A pneumatic gripper's cylinder needs its open end closed, so that it can be leak-tested on the bench and then mounted on a robot.

Datum: the cylinder's end face; z into the bore.

- Cylinder: bore 42 mm, outside 68 mm, three M3 threads 7.5 mm deep on a 56 mm circle at 0°, 120° and 240°.
- A 2 mm air hole enters the bore at z = 5.
- The piston must stop with its face at z = 4.5. Its middle has a countersink 9.4 mm across. It can arrive with 784 N.
- Robot side: an adapter with a centring recess of 30 mm diameter, 3 mm deep.
- Three M4 screws on a 60 mm circle at 60°, 180° and 300°, and a 4 mm dowel on a 56 mm circle at 210°, pass from cylinder to adapter.
- Up to 6 mm between cylinder and adapter.
- Air at 6 bar.
- Yearly need: 600.

Six bar on a 42 mm bore pushes with 0.6 × 1,385 = 831 N, or 277 N on each M3 screw. A 4 mm plate of 7075 still has metal under the countersunk heads, which must lie below the face that meets the adapter.

I turn the lid from bar so that both centring steps share an axis: 29.96 mm toward the adapter and 41.96 mm into the bore. The plug carries an O-ring in a groove 1.2 mm deep. Sealing on the bore lets the plate close metal to metal, so the ring's squeeze does not depend on the screws.

The plug ends at z = 3.8, just short of the air hole, whose edge is at z = 4. A 20 mm boss goes on to z = 4.5 and stops the piston. Air can then reach the piston's face all round it. At 784 N the boss sees about 3 MPa.

Hard anodising protects the faces. The M4 screws and the dowel pass through 4.5 mm holes.

CAD program (FreeCAD, mm):

```python
"""Gripper lid. z = 0 is the face that meets the adapter, 4 mm outside the cylinder's end face; z runs into the bore."""

import math
import FreeCAD as App
import Part
from FreeCAD import Vector

PILOT_PLAY = 0.04  # on the diameter, off the shaft
LEAD_IN = 0.5
CLEAR = {2: 2.4, 2.5: 2.9, 3: 3.4, 4: 4.5, 5: 5.5, 6: 6.6, 8: 9}
SUNK_HEAD = {2: (4.48, 1.3), 2.5: (5.6, 1.5), 3: (6.72, 2), 4: (8.96, 2.5), 5: (11.2, 3)}  # ISO 10642: head, key
SUNK = 0.3  # a countersunk head below the face that meets the adapter
LID_D, LID_H = 71, 4
LID_PILOT = (30, 2)
LID_PLUG, LID_SEAL_Z = 7.8, 5.7  # its plug in the cylinder: top, middle of the O-ring
LID_CIRCLE = 56
LID_SCREW = (3, 10)
BODY_DOWEL_ANGLE = 210
BODY_CIRCLE = 60
CYLINDER_D = 42
PISTON_Z = 11.5
STROKE = 6
FLIP = App.Placement(Vector(0, 0, 0), App.Rotation(Vector(1, 0, 0), 180))


def broken(points):
    """The corners of a half section; a third number chamfers that corner."""
    out = []
    for before, point, after in zip([points[-1], *points], points, [*points[1:], points[0]]):
        if len(point) == 2:
            out.append(point)
            continue
        for other in (before, after):
            share = point[2] / math.dist(point[:2], other[:2])
            out.append((point[0] + (other[0] - point[0]) * share, point[1] + (other[1] - point[1]) * share))
    return out


def turned(points):
    """A turned piece, from the (radius, z) corners of its half section."""
    corners = [Vector(r, 0, z) for r, z in broken(points)]
    section = Part.Face(Part.makePolygon([*corners, corners[0]]))
    return section.revolve(Vector(0, 0, 0), Vector(0, 0, 1), 360)


def ring(bore, outside, low, high):
    return turned([(bore / 2, low), (outside / 2, low), (outside / 2, high), (bore / 2, high)])


def on_circle(diameter, angle, z=0.0):
    turn = App.Placement(Vector(0, 0, 0), App.Rotation(Vector(0, 0, 1), angle))
    return turn * App.Placement(Vector(diameter / 2, 0, z), App.Rotation())


def circle_of(diameter, count, z=0.0, start=0.0):
    return [on_circle(diameter, start + 360 * k / count, z) for k in range(count)]


def countersunk(thread, depth):
    """Cutter of a clearance hole for a countersunk head whose top is at z = 0."""
    head, hole = SUNK_HEAD[thread][0] / 2, CLEAR[thread] / 2
    return turned([(0, 1.5), (head + 1.5, 1.5), (hole, hole - head), (hole, -depth), (0, -depth)])


def holes(cutter, places):
    """A copy of this cutter at each place."""
    return [cutter.transformed(place.toMatrix()) for place in places]


def body_screw_places(z):
    return circle_of(BODY_CIRCLE, 3, z, 60)


def lid_screw_places(z):
    return [p * FLIP for p in circle_of(LID_CIRCLE, 3, z)]


def body_dowel_place(z):
    return on_circle(LID_CIRCLE, BODY_DOWEL_ANGLE, z)


SEAL_GROOVE = (1.22, 2)  # for a cord of 1.5: depth from the cylinder's bore, width


def gripper_lid_profile():
    """As turned, before the groove for its O-ring."""
    pilot, plug, stop = (LID_PILOT[0] - PILOT_PLAY) / 2, (CYLINDER_D - PILOT_PLAY) / 2, PISTON_Z - STROKE / 2
    return [(0, -LID_PILOT[1]), (pilot, -LID_PILOT[1], LEAD_IN), (pilot, 0), (LID_D / 2, 0, 0.3), (LID_D / 2, LID_H, LEAD_IN), (plug, LID_H), (plug, LID_PLUG, LEAD_IN), (10, LID_PLUG), (10, stop), (0, stop)]


part = turned(gripper_lid_profile())
part = part.cut(ring(CYLINDER_D - 2 * SEAL_GROOVE[0], CYLINDER_D, LID_SEAL_Z - SEAL_GROOVE[1] / 2, LID_SEAL_Z + SEAL_GROOVE[1] / 2))
through = Part.makeCylinder(CLEAR[4] / 2, LID_H + 2, Vector(0, 0, -1))
part = part.cut(holes(through, [*body_screw_places(0), body_dowel_place(0)]))
part = part.cut(holes(countersunk(LID_SCREW[0], LID_H), lid_screw_places(SUNK)))

result = part.removeSplitter()
Part.show(result)
```
